- Brings a camera head's cable out of a robot's turret column and carries its socket.
- Datum: centre of a 28 mm cable hole in the column's flat side. The column has M4 threads, 10 deep, at ±17 fore and aft and ±22 up and down.
- The socket faces forward: body 18 across, flange 27 square, four M3 screws on a 20 square. It reaches 10 mm in behind its flange.
- One 6 mm cable comes out of the hole and turns forward to the socket.
- A bracket begins 30 mm above the centre.
- Load: a tug on the cable.
- Hosed down; water must not reach the column.
- Number a year: 10.

The socket needs a flat face square to the column and a dry room behind it. For ten a year that is a block of 6061-T6, milled hollow from the side that meets the column, so besides the socket's flange there is only one face to seal.

It stands 36 mm off the column, which gives the 27 mm flange a full seat with 4.5 mm to spare on each side. Up and down it measures 56, so it ends 2 mm below the bracket. Fore and aft it is 46.

The room inside is 34 × 32 × 30 mm, enough for the cable to turn. The front wall is 6 mm thick, with an 18.5 mm hole and the M3 threads, which go through it and need sealant.

Above and below the room, 12 mm of metal take the M4 screws. They are sunk 30 mm deep, so that short screws do, and none of these four holes opens into the room.

CAD program (build123d, mm):

```python
"""Right socket box. The origin is the centre of the cable hole, in the column's face; z points out from the column, x to the rear and y down."""

from math import dist, radians, sin, tan
from build123d import *

def grid(first, second):
    return [(a, b) for a in first for b in second]


def both(value, middle=0):
    return middle - value, middle + value


PITCH = {3: 0.5, 4: 0.7, 5: 0.8, 6: 1, 8: 1.25, 10: 1.5, 12: 1}  # M12 is a fine thread
CLEAR = {3: 3.4, 4: 4.5, 5: 5.5, 6: 6.6, 8: 9, 10: 11, 12: 12.5}
COUNTERBORE = {3: 6.5, 4: 8.5, 5: 9.5, 6: 11, 8: 14, 10: 18}
SHELLS = {14: (24, 17), 18: (27, 20), 22: (30, 23)}  # 2RM connectors by their body: flange, square of its four M3 screws
SOCKET_BOX = (23, 28, 36)
SOCKET_BOX_SCREWS = grid(both(17), both(22))
CUT = Mode.SUBTRACT
HANGING = (Align.CENTER, Align.CENTER, Align.MAX)


def closed(arcs):
    """A sketch through arcs (start, middle, end), joined by straight lines."""
    with BuildSketch(mode=Mode.PRIVATE) as sketch:
        with BuildLine():
            for (start, middle, end), following in zip(arcs, arcs[1:] + arcs[:1]):
                if dist(start, end) > 1e-6:
                    ThreePointArc(start, middle, end)
                if dist(end, following[0]) > 1e-6:
                    Line(end, following[0])
        make_face()
    return sketch.sketch


def outline(*corners):
    """A sketch through corners (x, y) or (x, y, radius)."""
    points, arcs = [Vector(*c[:2]) for c in corners], []
    for k, here in enumerate(points):
        radius = corners[k][2] if len(corners[k]) > 2 else 0
        back, on = (points[k - 1] - here).normalized(), (points[(k + 1) % len(points)] - here).normalized()
        arc = [here] * 3
        if radius:
            half = radians(back.get_angle(on)) / 2
            arc = [here + back * (radius / tan(half)), here + (back + on).normalized() * (radius / sin(half) - radius), here + on * (radius / tan(half))]
        arcs.append([(p.X, p.Y) for p in arc])
    return closed(arcs)


def rectangle(x0, x1, y0, y1, radius=0):
    return outline((x0, y0, radius), (x1, y0, radius), (x1, y1, radius), (x0, y1, radius))


def centred(half_x, half_y, radius=0):
    return rectangle(-half_x, half_x, -half_y, half_y, radius)


def slab(sketch, start, end, mode=Mode.ADD, on=Plane.XY):
    extrude(on.offset(start) * sketch, amount=end - start, dir=on.z_dir, mode=mode)


def face(way, at, points=((0, 0),), about=(0, 0)):
    """Places on a face that looks along "+x", "-y" and so on; the points name the two other axes in their order."""
    axis, normal = "xyz".index(way[1]), [0, 0, 0]
    normal[axis] = 1 if way[0] == "+" else -1
    moved = [(a + about[0], b + about[1]) for a, b in points]
    return [Plane((*p[:axis], at, *p[axis:]), x_dir=(0, 1, 0) if axis == 0 else (1, 0, 0), z_dir=normal).location for p in moved]


def on(frame, places):
    return [(frame.location if isinstance(frame, Plane) else frame) * place for place in places]


def drilled(places, diameter, depth):
    with Locations(*places):
        Cylinder(diameter / 2, depth, align=HANGING, mode=CUT)


def tapped(places, size, depth):
    """A blind thread, drilled two pitches deeper."""
    drilled(places, size, depth)
    drilled(places, size - PITCH[size], depth + 2 * PITCH[size])


def counterbored(places, size, head, depth):
    drilled(places, CLEAR[size], depth)
    drilled(places, COUNTERBORE[size], head)


def shell_screws(shell):
    half = SHELLS[shell][1] / 2
    return grid(both(half), both(half))


def shell_seat(places, shell, wall, thread=8):
    drilled(places, shell + 0.5, wall)
    tapped([hole for place in places for hole in on(place, face("+z", 0, shell_screws(shell)))], 3, thread)


hose = False

half_x, half_y, height = SOCKET_BOX
with BuildPart() as box:
    slab(centred(half_x, half_y, 3), 0, height)
    slab(centred(half_x - 6, half_y - 12, 6), 0, height - 6, CUT)
    counterbored(face("+z", height, SOCKET_BOX_SCREWS), 4, height - 6, height)
    shell_seat(face("-x", -half_x, [(0, height / 2)]), 18, 6)
    if hose:
        shell_seat(face("+z", height), 22, 6, 6)

result = box.part
```
